This part carries a 9 x 0.4 mm blade at 45° so that it crosses the board's face on the axis of a turning spindle. Heights are from that face. The spindle's 7.97 mm shank reaches down to 28 mm and has a flat centred at 32.5; a disc rests on top at 47, with two M4 screws 20 mm apart, and a slider needs the space from 39 to 47 round a neck of 30 x 14, and a spring ball plunger, 5 mm wide and 7 long, is pressed in under it 13 mm in front of the axis to keep it in place. Up the blade's slope sit a side guide (13 to 34.5 mm), a clamp stud (27.5) and a stop (35 to 48.5). A foot with a 12 mm stem slides 14 mm behind the axis. Clamp bars 5.5 mm high begin 14 mm from the axis. The blade meets 40 N along the cut, the spindle presses with 87 N; 120 a year.

Everything that places the blade belongs in one block, so the holder is milled from 6061-T6. The 45° seat is part of the side outline and comes out of the same cut as the nose. It runs from 3 mm above the board, to back the blade close to its edge, up to 35 mm, which gives the stop its full seat.

Near the board the clamp bars rule. Below 7 mm the block is 26 mm wide, so it passes them by 1 mm. Above that it is 40 mm wide and clears their tops by 1.5.

The 8 mm bore holds 19 mm of the shank. The 40 N at the blade acts 37.5 mm below the bore's middle, 1.5 N m, which the bore takes as about 120 N at each end. A set screw on the shank's flat fixes the angle. A channel 12.2 mm wide in the back guides the foot.

CAD program (CadQuery, mm):

```python
"""Blade holder."""

import math
import cadquery as cq

PITCH = {2.5: 0.45, 3: 0.5, 4: 0.7, 5: 0.8, 6: 1, 8: 1.25}
CLEAR = {2.5: 2.9, 3: 3.4, 4: 4.5, 5: 5.5, 6: 6.6, 8: 9}
LEAD_IN = 0.5
PIN_PRESS = 0.02
BEVEL = 45
HOLDER_W, HOLDER_BACK, HOLDER_FRONT, HOLDER_Z, NECK, NECK_TOP = 40, -14, 35, (7, 39), (30, 14), 47
HOLDER_NOSE, NOSE_W = 3, 26  # the seat backs the blade down to here; all that is lower than a clamp bar is so narrow, to pass bars that begin 14 from the axis
DISC_SCREWS = (-10, 10)
SHANK_BORE = 8
SHANK_END = 28
SHANK_SET_Z = 32.5
STRIP_SCREWS = [(-12.5, y) for y in (17.2, 23.9, 30.6)]
STUD_AT = (6, 27.5)
SLIDER_SCREWS = [(x, 43.5) for x in (-10.5, 10.5)]
FOOT_STEM = 12
FOOT_T = 4
FOOT_SCREW_Z = 22
DETENT_D = 5
DETENT_L = 7
DETENT_Y = 13


def polar(r, angle):
    return r * math.cos(math.radians(angle)), r * math.sin(math.radians(angle))


def tap(face, points, m, engaged):
    """Blind threads, tapped 1.6 pitches past the screw's tip and drilled two more."""
    depth, core = round(engaged + 1.6 * PITCH[m], 1), (m - PITCH[m]) / 2
    floor = depth + 2 * PITCH[m]
    thread = (
        cq.Workplane("XZ")
        .polyline([(0, 0), (m / 2, 0), (m / 2, -depth), (core, -depth), (core, -floor), (0, -floor - 0.6 * core)])
        .close()
        .revolve(360, (0, 0, 0), (0, 1, 0))
        .val()
    )
    return face.pushPoints(points).eachpoint(lambda loc: thread.moved(loc), useLocalCoordinates=True)


SEAT = cq.Plane(origin=(0, 0, 0), xDir=(-1, 0, 0), normal=(0, *polar(1, BEVEL - 90)))  # the blade's plane in the holder; its y runs up the slope

low, top = HOLDER_Z
nose = [(-HOLDER_NOSE, low), (low - 2 * HOLDER_NOSE, HOLDER_NOSE), (HOLDER_NOSE, HOLDER_NOSE)]
holder = (
    cq.Workplane("YZ")
    .polyline([(HOLDER_BACK, low), *nose, (HOLDER_FRONT, HOLDER_FRONT), (HOLDER_FRONT, top - 1.5), (HOLDER_FRONT - 1.5, top), (HOLDER_BACK, top)])
    .close()
    .extrude(HOLDER_W / 2, both=True)
    .edges(cq.selectors.NearestToPointSelector((0, -HOLDER_NOSE, low)))
    .fillet(6.5)
)

side_x, side_y = (HOLDER_W + NOSE_W) / 4, (HOLDER_BACK + HOLDER_FRONT) / 2
holder = holder.cut(
    cq.Workplane("XY")
    .pushPoints([(-side_x, side_y), (side_x, side_y)])
    .box((HOLDER_W - NOSE_W) / 2, HOLDER_FRONT - HOLDER_BACK, low, centered=(True, True, False))
)
holder = holder.union(
    cq.Workplane("XY", origin=(0, 0, top))
    .box(*NECK, NECK_TOP - top, centered=(True, True, False))
    .edges("|Z")
    .fillet(3)
)
holder = holder.cut(
    cq.Workplane("XY", origin=(0, HOLDER_BACK, low))
    .box(FOOT_STEM + 0.2, FOOT_T, top - low, centered=(True, False, False))
)

holder = (
    holder.copyWorkplane(cq.Workplane("XY", origin=(0, 0, NECK_TOP)))
    .pushPoints([(0, 0)])
    .cskHole(SHANK_BORE, SHANK_BORE + 2 * LEAD_IN, 90, depth=NECK_TOP - SHANK_END + 1)
    .copyWorkplane(cq.Workplane("YZ", origin=(HOLDER_W / 2, 0, 0)))
    .pushPoints([(0, SHANK_SET_Z)])
    .cboreHole(4, CLEAR[4], 9, depth=HOLDER_W / 2)
    .copyWorkplane(cq.Workplane("XY", origin=(0, 0, top)))
    .pushPoints([(0, DETENT_Y)])
    .hole(DETENT_D - PIN_PRESS, DETENT_L)
)

holder = (
    holder.cut(tap(cq.Workplane("XY", origin=(0, 0, NECK_TOP)), [(x, 0) for x in DISC_SCREWS], 4, 7))
    .cut(tap(cq.Workplane("XZ", origin=(0, HOLDER_BACK + FOOT_T, 0)), [(0, FOOT_SCREW_Z)], 3, 6))
    .cut(tap(cq.Workplane(SEAT), STRIP_SCREWS, 2.5, 4.5))
    .cut(tap(cq.Workplane(SEAT), SLIDER_SCREWS, 3, 4.5))
    .cut(tap(cq.Workplane(SEAT), [STUD_AT], 4, 6))
)

result = holder
```
